- Function: two of these connect a vertical elbow bearing block to the ends of the parallel links that carry it.
- Datum: elbow axis x = 0; upper pin height z = 0.
- Pins, 40 mm diameter: at x = −250, z = 0 and z = −165. They must line up across both cheeks, whose inner faces are 224 mm apart.
- The cheeks join a cross wall whose near face is at x = −110. It runs from z = −252 to z = +30.
- Washers up to 62 mm across bear on both faces round each pin.
- Loads: with the forearm straight, a pull and push of up to 40 kN at the pins, shared by both cheeks; with the forearm sideways, 4.8 kN m twisting the pair.
- 120 a year, indoors.

Both loads run in the plane of the plate, so a flat cheek is enough. It is laser-cut from 20 mm S355. Each pin bore sees 20 kN over 40 × 20 mm, or 25 MPa. The plate reaches 65 mm past the pin centres at the top, the bottom and the back, which supports the washers fully.

The front edge is straight and 260 mm long, from z = −230 to z = +30, and all of it is weld. The lower end stops 22 mm above the wall's edge, which leaves room to run the weld round the corner. At the top the plate slopes from its full height down to the wall's top edge, so no corner stands free above the weld. The two rear corners are rounded by 50 and 60 mm.

The pin holes cannot be finished on the laser, because welding would move them. They are drilled and reamed to 40 mm through both cheeks in line, after the head is welded.

CAD program (CadQuery, mm):

```python
"""Elbow cheek, lying flat: x is the brief's x, y is its z, and the thickness runs along z.

The pin holes are drawn as finished. Leave them out of the laser's cutting file.
"""

import cadquery as cq

BOOM_Z = 3030
LINK_DROP = 165
ELBOW_OUT = 250
PIN_D = 40
ELBOW_CHEEK_T, ELBOW_CHEEK_X, ELBOW_CHEEK_Z = 20, -315, (2800, 3095)
WALL_X, WALL_T, WALL_TOP = -90, 20, 3060


def corner(x, y):
    """Selects the upright edge at the corner (x, y)."""
    return cq.selectors.NearestToPointSelector((x, y, ELBOW_CHEEK_T / 2))


def make_elbow_cheek():
    front, (low, high) = WALL_X - WALL_T, ELBOW_CHEEK_Z
    return (
        cq.Workplane("XY")
        .polyline([
            (front, low - BOOM_Z),
            (front, WALL_TOP - BOOM_Z),
            (front - 70, high - BOOM_Z),
            (ELBOW_CHEEK_X, high - BOOM_Z),
            (ELBOW_CHEEK_X, low - BOOM_Z),
        ])
        .close()
        .extrude(ELBOW_CHEEK_T)
        .edges("|Z").edges(corner(front - 70, high - BOOM_Z)).fillet(40)
        .edges("|Z").edges(corner(ELBOW_CHEEK_X, high - BOOM_Z)).fillet(50)
        .edges("|Z").edges(corner(ELBOW_CHEEK_X, low - BOOM_Z)).fillet(60)
        .faces(">Z").workplane(origin=(0, 0, 0))
        .pushPoints([(-ELBOW_OUT, 0), (-ELBOW_OUT, -LINK_DROP)])
        .hole(PIN_D)
    )


result = make_elbow_cheek()
```
